From the lower end of a knife switch, up to 144 A at 400 V has to reach a busbar lower down on the same panel. The upper joint is an M10 standoff, with the switch's copper hinge tongue, 30 mm wide, on the conductor's front; 220 mm below it, an M8 bolt passes through a round spacer, 25 mm across, that fills the gap back to the busbar. On the way the conductor runs through two current transformers, already screwed down, whose windows of 30.5 × 10.5 mm lie 38 to 68 mm and 99 to 129 mm below the upper bolt; 300 substations a year need one each.

The transformers are in place first, so the conductor must slide down through both windows. That rules out bends or a wider end, and leaves a straight flat bar.

At 30 × 5 mm it has 0.25 mm of play on each side in the 30.5 mm window and 2.75 mm on each face. The full width also matches the hinge tongue. The current density is 144/150 = 0.96 A/mm², or 144/((30 − 11) × 5) = 1.5 A/mm² beside the larger hole, which aluminium carries easily.

The bar is 250 mm long: 220 mm between the holes and 15 mm beyond each. The holes are 11 mm for M10 and 9 mm for M8. The spacer takes up the step back to the busbar, so the bar can stay flat.

It is sawn from stock, drilled in a jig and tinned. Without the tin, the aluminium would corrode against the copper tongue.

CAD program (build123d, mm):

```python
"""Dropper L1. x runs down the panel from the upper hole, z forward from the bar's back face."""

from build123d import *

RIGHT, BACK, UP = Vector(1, 0, 0), Vector(0, 1, 0), Vector(0, 0, 1)
CUT = Mode.SUBTRACT
BAR_W, BAR_T = 30, 5
CLEAR = {3: 3.4, 4: 4.5, 5: 5.5, 6: 6.6, 8: 9, 10: 11, 12: 13.5, 16: 17.5}
BUS_Z = (840, 780, 720, 660)
PIVOT_Z = 1000


def about(width, middle=0):
    return middle - width / 2, middle + width / 2


def on(point, way=UP, x=None):
    """The place whose z points along way."""
    return Plane(Vector(point), x_dir=(BACK if abs(way.X) > 0.9 else RIGHT) if x is None else x, z_dir=way).location


def block(xs, ys, zs, mode=Mode.ADD):
    with Locations(tuple(sum(span) / 2 for span in (xs, ys, zs))):
        Box(*(abs(b - a) for a, b in (xs, ys, zs)), mode=mode)


def holes(d, points, way=UP, reach=15):
    """Round holes that run this far to both sides of each point."""
    with Locations(*[on(point, way) for point in points]):
        Cylinder(d / 2, 2 * reach, mode=CUT)


def flat_bar(xs, drilled=(), w=BAR_W, t=BAR_T):
    """drilled: (diameter, places along the bar)."""
    with BuildPart() as part:
        block(xs, about(w), (0, t))
        for d, places in drilled:
            holes(d, [(x, 0) for x in places])
    return part.part


phase = 1

drop = PIVOT_Z - BUS_Z[phase]

result = flat_bar((-BAR_W / 2, drop + BAR_W / 2), [(CLEAR[10], [0]), (CLEAR[8], [drop])])
```
